A bait boat drops its load through a bottom door, held shut by a spring-loaded pin. The door needs a catch for that pin.

Sizes from the hopper's side wall, measured inward at the pin's height:
- The pin is 6 mm across, bevelled below, and reaches 14.5 mm in. Its guide takes up the first 6 mm.
- The pin's axis starts 19.5 mm above the top face of the shut door at the wall, and falls inward at 3 degrees. The door is a 2 mm aluminium plate that is open to tools from below.
- The hinge axis lies 157 mm in, 4 mm below the plate's top.

Requirements:
- carry 36 N with the door shut
- let go when the pin draws back 7.2 mm
- let the door be pushed shut by hand, with the pin springing back by itself at 5 to 9 N
- allow the shut door 1.5 mm of lift, so that the pin always finds its place
- work wet and dirty, without grease, 300 a year

The pin slides in this piece under load, in dirty water and without grease, so I mill it from acetal. It is a block 24 mm wide, 10 mm thick and 37 mm high, standing on the door.

Its face is 11.2 mm from the wall. The pin enters by 3.3 mm, and a pull of 7.2 mm clears it by almost 4 mm. The window is round and 9 mm across for a 6 mm pin. The door hangs from the window's top, and the spare 3 mm below the pin let the door lift 1.5 mm.

Above the face, the top 12 mm lean back at 35 degrees. As the door closes, this ramp meets the pin and pushes it back. With the door still tilted, the ramp's top passes about 1 mm behind the pin's tip, so it does not butt against it.

About 3 mm of acetal remain over the window. Two sections of 3.1 x 3.3 mm carry 36 N at under 2 MPa. Two tapping screws from below enter 2.3 mm pilot holes on either side of the window.

The part in build123d (millimetres):

```python
"""Door catch.

The origin is on the door's top face, at the middle of the foot of the catch's face.
x points out toward the hopper's side wall, y runs along the hinge, z is up.
CATCH_X, LATCH, DOOR_TOP and the names that end in _Z are the boat's: x from its middle, z from under its keels.
"""

import math
from build123d import *

HULL_WALL = 2.5
TUNNEL_Z = 170
BRIDGE_Z = TUNNEL_Z + HULL_WALL
THROAT = (66, -58, 206, 12)
HOPPER_Y = (THROAT[1] + THROAT[2]) / 2
TRUNK = (152, 282, 14)
TRUNK_DRAFT = 3
DOOR_T = 2
KNUCKLE_R = 2.15
DOOR_GAP = 1.5  # the latched door can be lifted so far, so that the pin always finds its window
HINGE_DROP = KNUCKLE_R + DOOR_T + DOOR_GAP
HINGE_Z = TUNNEL_Z - HINGE_DROP
CATCH_T, CATCH_X, CATCH_WIDTH, CATCH_HEIGHT, CATCH_SCREW_Y = 10, 64, 24, 25, 7.5
CATCH_WINDOW, CATCH_RAMP, CATCH_RAMP_ANGLE = 9, 12, 35  # the ramp's top passes inside the pin's tip
LATCH_Z = 188
LATCH_D = 6
PILOT_D = 2.3
SIDES = (1, -1)
DRAFT = math.radians(TRUNK_DRAFT)
LATCH = Plane((TRUNK[0] / 2 - (LATCH_Z - BRIDGE_Z) * math.tan(DRAFT), HOPPER_Y, LATCH_Z), (0, 1, 0), (math.cos(DRAFT), 0, math.sin(DRAFT))).location
DOOR_TOP = HINGE_Z + KNUCKLE_R + DOOR_T
CATCH_EYE = LATCH_Z - (LATCH.position.X - CATCH_X) * math.tan(DRAFT) - (CATCH_WINDOW - LATCH_D) / 2 - DOOR_TOP
CATCH_SCREWS = [(-CATCH_T / 2, side * CATCH_SCREW_Y) for side in SIDES]


def turned(*profile):
    """A flat face in the XZ plane, from its corners (x, z)."""
    with BuildSketch(Plane.XZ, mode=Mode.PRIVATE) as sketch:
        with BuildLine():
            Polyline(*profile, close=True)
        make_face()
    return sketch.sketch.face()


def bore(place, diameter, depth):
    """A drilled hole from place along its -z, with the drill's point."""
    radius = diameter / 2
    return place * Solid.revolve(turned((0, 1), (radius, 1), (radius, -depth), (0, -depth - 0.6 * radius)), 360, Axis.Z)


CATCH_PILOT = 9.5


def catch_profile():
    top, back = CATCH_HEIGHT + CATCH_RAMP, CATCH_RAMP * math.tan(math.radians(CATCH_RAMP_ANGLE))
    return turned((0, 0), (0, CATCH_HEIGHT), (-back, top), (-CATCH_T, top), (-CATCH_T, 0))


profile = catch_profile()
with BuildPart() as catch:
    extrude(profile, CATCH_WIDTH / 2, both=True)
    with BuildSketch(Plane.YZ):
        with Locations((0, CATCH_EYE)):
            Circle(CATCH_WINDOW / 2)
    extrude(amount=-CATCH_T, mode=Mode.SUBTRACT)
    add([bore(Pos(*at) * Rot(X=180), PILOT_D, CATCH_PILOT) for at in CATCH_SCREWS], mode=Mode.SUBTRACT)

result = catch.part
```
